The screw that advances a tissue block by half a micrometre per motor step. Distances are from the front face of its mounting plate, forwards positive.

- Nut: bronze, M10 x 0.5, 26 mm long. It travels between 13 to 39 and 43 to 69. Its front 16 mm sit in a 16 mm bore that moves with it; its rear 10 mm are a flange 34 mm across.
- The plate is 8 mm thick and holds a plain bush of 8.02 mm bore.
- A needle thrust bearing, 8 x 19 x 4, lies on each side of the plate.
- Behind the rear one come a wave washer and two M8 x 0.75 nuts, in all from -12 to -21.
- Motor coupling: 6 mm bore from -23 to -33, with an M3 set screw at -27.5.
- Largest torque 1.17 N m, largest thrust 1000 N, both ways.
- Greased, indoors. 600 a year.

Thrust goes both ways, so the screw needs a shoulder in front of the plate and nuts behind it. The shoulder is a collar 19 mm across and 3 thick, as wide as the bearing's washers.

In front of the collar the M10 x 0.5 thread runs out to 70 mm, so the nut is fully engaged at both ends of its travel. Behind it the steps only get smaller: a 7.98 mm journal for the bush, the M8 x 0.75 thread, then 6 mm for the coupling. Everything behind the collar can be slid on from the rear.

The 6 mm end is the weakest place. 1.17 N m twists it with about 28 MPa, a little more at the flat, which is 0.5 mm deep and gives the set screw its seat. 42CrMo4 carries that easily, and runs well against bronze.

It is turned and threaded on the tailstock, then held in soft jaws for the journal. The tailstock needs a centre hole in the front end; without it the 63 mm in front of the collar would stand free and bend away from the tool. The hole is 2 mm, 4.25 mm across at its mouth and 5 mm deep, and can stay.

The model, in CadQuery:

```python
"""Spindle. z points forwards; the front face of the mounting plate, from which the brief measures, is at z = -128."""

import cadquery as cq

SLIDE_BACK = -128
SPINDLE_D, SPINDLE_TIP, SPINDLE_END, SPINDLE_FLAT = 10, -58, -160, 8
COUPLING_SCREWS = [(4.5, 2.5), (-7, 2)]           # from the spindle's end, height of the flat
THRUST_T = 4
THRUST_PLATE_T = 8
THRUST_BACK = SLIDE_BACK - THRUST_PLATE_T


def turned(profile):
    """A body about z from (radius, z) points."""
    return cq.Workplane("XZ").polyline(profile).close().revolve(360, (0, 0, 0), (0, 1, 0))


COLLAR_AT = SLIDE_BACK + THRUST_T
LOCK_THREAD = (THRUST_BACK - THRUST_T + 1, THRUST_BACK - 13.5)
CENTRE_D, CENTRE_MOUTH = 2, 4.25                  # centre hole for the tailstock, 60 degrees

r = SPINDLE_D / 2
spindle = turned([(0, SPINDLE_TIP), (r - 0.6, SPINDLE_TIP), (r, SPINDLE_TIP - 0.6), (r, COLLAR_AT + 3), (9.5, COLLAR_AT + 3), (9.5, COLLAR_AT), (3.99, COLLAR_AT),
                  (3.99, LOCK_THREAD[1] + 0.6), (3.4, LOCK_THREAD[1]), (3, LOCK_THREAD[1]), (3, SPINDLE_END + 0.4), (2.6, SPINDLE_END), (0, SPINDLE_END)])
flat = (
    cq.Workplane("XY", origin=(0, COUPLING_SCREWS[0][1], SPINDLE_END))
    .box(6, 3 - COUPLING_SCREWS[0][1], SPINDLE_FLAT, centered=(True, False, False))
)
centre = turned([(0, SPINDLE_TIP), (CENTRE_MOUTH / 2, SPINDLE_TIP), (CENTRE_D / 2, SPINDLE_TIP - 1.95), (CENTRE_D / 2, SPINDLE_TIP - 4.4), (0, SPINDLE_TIP - 5)])

result = spindle.cut(flat).cut(centre)
```
